- Carries a tilting screen on the end of a lifting arm. Datum: the tilt axis, which is level.
- Screen: hangs on two ears with an M8 bolt through them. Between post and ears lie friction washers, 26 mm across and 3 mm thick; the ears' inner faces are 26 mm apart. The clamped joint resists with 5 N m.
- Tilt: 20° down to 40° up. Arc slots in the ears, 16 mm from the axis, end it on a 4 mm pin, 32 mm long.
- The screen's lower front edge is 35 mm below the axis and 60 mm in front of it when upright, and must clear the seat on the arm's end.
- Arm's end: a flat seat with two M5 screws from below, 13 mm apart, on a line turned 37° from the tilt axis; they stand 12 mm out of it.
- 30 a year.

The height comes from the screen's swing. At 20° down its lower edge drops to 35 cos 20° + 60 sin 20° = 53 mm below the axis. I put the post's foot at 68 mm, which leaves nearly 15 mm over the seat.

Ears 26 mm apart and two washers leave 20 mm for the post, and I keep the section square. Its head widens to a 26 mm boss, so the washers are backed over their whole face; 6.5 mm fillets lead into the shank.

Milled from a 6061 block, it has an 8.2 mm hole for the bolt, and 16 mm below that a 3.98 mm hole that grips the stop pin. The two M5 threads in the foot are 14 mm deep for 12 mm of screw. They follow the arm's 37° heading, so the screen faces the patient squarely. A push on the screen 100 mm above the axis turns the joint at 5 / 0.1 = 50 N, and bends the foot, 68 mm below the axis, with 50 × 0.168 = 8.4 N m. Over 10 mm to the foot's edge, that pulls the two screws with about 840 N together, which is light for M5.

The model, in build123d:

```python
"""Tilt post, drawn on its side: the tilt axis runs along z through the origin, and y points up."""

import math
from build123d import *

PITCH = {3: 0.5, 4: 0.7, 5: 0.8, 6: 1, 8: 1.25}  # ISO 261, coarse
PRESS = 0.02
LIFT_HEADING = 37
PIVOT_HOLE = 8.2
BOSS_R = 13
BLOCK_CORNER = 6.5
WRIST_SCREWS = 13
TILT_POST_W = 20
TILT_POST_H = 68
TILT_PIN_D = 4
TILT_PIN_R = 16
DOWN = (Align.CENTER, Align.CENTER, Align.MAX)
Z = (0, 0, 1)


def polar(r, angle):
    return r * math.cos(math.radians(angle)), r * math.sin(math.radians(angle))


def seat(x, y, z, out=Z):
    """A place on a face; its z points out of the material, as a screw's does."""
    return Location(Plane((x, y, z), z_dir=out))


def drilled(places, d, depth):
    with Locations(*places):
        Cylinder(d / 2, depth, align=DOWN, mode=Mode.SUBTRACT)


def tapped(places, m, depth):
    """Blind threads, drilled three pitches deeper."""
    drilled(places, m, depth)
    drilled(places, m - PITCH[m], depth + 3 * PITCH[m])


TILT_POST_TAPS = [seat(polar(s * WRIST_SCREWS / 2, LIFT_HEADING)[1], -TILT_POST_H, polar(s * WRIST_SCREWS / 2, LIFT_HEADING)[0], (0, -1, 0)) for s in (-1, 1)]


def tilt_post_outline():
    with BuildSketch() as shape:
        Rectangle(TILT_POST_W, TILT_POST_H, align=(Align.CENTER, Align.MAX))
        Circle(BOSS_R)
        fillet(shape.vertices().filter_by(lambda v: -BOSS_R < v.Y < -1), BLOCK_CORNER)
    return shape.sketch


with BuildPart() as post:
    extrude(tilt_post_outline(), TILT_POST_W / 2, both=True)
    Hole(PIVOT_HOLE / 2)
    with Locations((0, -TILT_PIN_R)):
        Hole((TILT_PIN_D - PRESS) / 2)
    tapped(TILT_POST_TAPS, 5, 14)

result = post.part
```
